Scrubbing the floor and walls of a pool is this part's job. It is pushed over a rigid core whose diameter falls from 41.0 mm at the inner end to 38.2 at the outer over 136 mm, with two opposite keys, 1 mm proud and tapering from 5 to 2.5 mm wide, and 4 mm drain holes through it at 23 and 82 mm from the inner end, a quarter turn from the keys. The core's axis runs 41 mm above the floor and turns at about 100 rpm while the robot moves at 0.15 m/s; 0.3 N m is available. The chassis leaves a radius of 45 mm round the axis. It must reach into tile joints and still clean after some wear, yet the robot's four brushes together may lift no more than 1 N off its tracks. The pattern winds like a right-hand thread, mirroring the other side of the robot. Volume: 120,000 a year.

Reaching into joints calls for blades that go past the floor; a low lift calls for few of them and soft ones. I mould the sleeve in TPE of about 50 Shore A with sixteen rows of blades, 1.5 mm thick. On the core, every second row reaches 43 mm from the axis, 2 mm past the floor, which is also its wear allowance. The rows between reach 41.4 mm and barely touch. The 1 N limit still has to be measured.

The blades are 35 mm long and repeat every 57 mm. Each row is shifted 3.6 mm along the last, so the gaps of one row are swept by others and the rows wind right-handed. Their feet flare by 4 mm at the ends, where bending would tear them.

The sleeve's bore is 1 mm smaller than the core, so it grips by stretch, and two grooves take the keys. That stretch also carries the blades out by nearly 0.5 mm: moulded at their working radii, they would reach 43.5 and 41.9 mm on the core, and the short rows would press 0.9 mm into the floor instead of 0.4. So I mould the tips 0.5 mm shorter, at 42.5 and 40.9 mm. Four mould jaws open past the blades, which bend out of the way.

The part in build123d (millimetres):

```python
"""Right-hand brush, built about z; the core's inner end is at z = 7, its outer end at z = 143."""

import math
from build123d import *

ADD = Mode.ADD
CUT = Mode.SUBTRACT
WALL = 2.5  # of the sleeve, from the core's face outward
DRAFT = 1
TAPER = 0.6
BRUSH_Z, SWEEPS = 41, (0.4, 2)  # the rows' reach past the floor, once on the core
BRUSH_IN, BRUSH_OUT = 7, 143
CORE_R, STRETCH = 20.5, 0.5  # the sleeve's bore and the blades' tips are moulded that much smaller in radius; the core stretches them out
BLADE_ROWS, BLADE_L, BLADE_PITCH, BLADE_T, BLADE_FLARE = 16, 35, 57, 1.5, 4
BRUSH_HOLES, BRUSH_HOLE_D = [(0, 30), (0, 89)], 4  # through sleeve and core, which floods and drains by them


def rounded(width, length, radius, x=0, y=0):
    with BuildSketch() as outline:
        with Locations((x, y)):
            RectangleRounded(width, length, radius)
    return outline.sketch


def polygon(points, radius=0):
    clockwise = sum(Vector(a).cross(Vector(b)).Z for a, b in zip(points, [*points[1:], points[0]])) < 0
    with BuildSketch() as outline:
        with BuildLine():
            Polyline(*(points[::-1] if clockwise else points), close=True)
        make_face()
        if radius:
            fillet(outline.vertices(), radius)
    return outline.sketch


def pegs(spots, d, start, end, draft=DRAFT, on=Plane.XY):
    """Round pegs of diameter d at start, narrowing toward end."""
    tip = d / 2 - abs(end - start) * math.tan(math.radians(draft))
    places = [Plane(on.from_local_coords((x, y, start)), on.x_dir, on.z_dir * math.copysign(1, end - start)) for x, y, *_ in spots]
    return [Solid.make_cone(d / 2, tip, abs(end - start), p) if draft else Solid.make_cylinder(d / 2, abs(end - start), p) for p in places]


def bore(spots, d, start, end, draft=0, on=Plane.XY):
    add(pegs(spots, d, start, end, draft, on), mode=CUT)


def turned(profile, at=(0, 0), mode=ADD):
    """A profile of (radius, z), revolved about an upright axis."""
    revolve(Plane.XZ.shift_origin((at[0], 0, 0)).offset(-at[1]) * polygon(profile), Axis((*at, 0), (0, 0, 1)), mode=mode)


def lean(height, draft=DRAFT):
    return height * math.tan(math.radians(draft))


def core_r(z):
    return CORE_R - lean(z - BRUSH_IN, TAPER)


def core_keys(play):
    return [Solid.make_loft([(Pos(0, 0, z) * Rot(0, 0, turn) * rounded(3, w + 2 * play, 0.4, core_r(z) - 0.5 + play)).wire() for z, w in ((BRUSH_IN, 5), (BRUSH_OUT, 2.5))], True) for turn in (0, 180)]


hand = 1

with BuildPart() as sleeve:
    turned([(core_r(BRUSH_IN) - STRETCH, BRUSH_IN), (core_r(BRUSH_IN) + WALL, BRUSH_IN), (core_r(BRUSH_OUT) + WALL, BRUSH_OUT), (core_r(BRUSH_OUT) - STRETCH, BRUSH_OUT)])
    blades = []
    for row in range(BLADE_ROWS):
        shift, tip = (row + 0.5) * BLADE_PITCH / BLADE_ROWS, BRUSH_Z + SWEEPS[row % 2] - STRETCH
        for start in (BRUSH_IN + shift + k * BLADE_PITCH for k in range(-1, 3)):
            z0, z1 = max(start, BRUSH_IN + 1), min(start + BLADE_L, BRUSH_OUT - 1)
            if z1 - z0 > 7:
                a, b, waist = max(z0 - BLADE_FLARE, BRUSH_IN + 0.5), min(z1 + BLADE_FLARE, BRUSH_OUT - 0.5), CORE_R + WALL + BLADE_FLARE
                outline = [(core_r(a) + 1.3, a), (waist, z0), (tip - 1.5, z0), (tip, z0 + 1.5), (tip, z1 - 1.5), (tip - 1.5, z1), (waist, z1), (core_r(b) + 1.3, b)]
                face = (Plane.XZ.offset(-BLADE_T / 2) * polygon(outline)).face()
                blades.append(Solid.extrude(face, (0, -BLADE_T, 0)).rotate(Axis.Z, hand * (row + 0.5) * 360 / BLADE_ROWS))
    add(blades)
    add(core_keys(0.05), mode=CUT)
    bore(BRUSH_HOLES, BRUSH_HOLE_D, -CORE_R - 4, CORE_R + 4, on=Plane.XZ)

result = sleeve.part
```
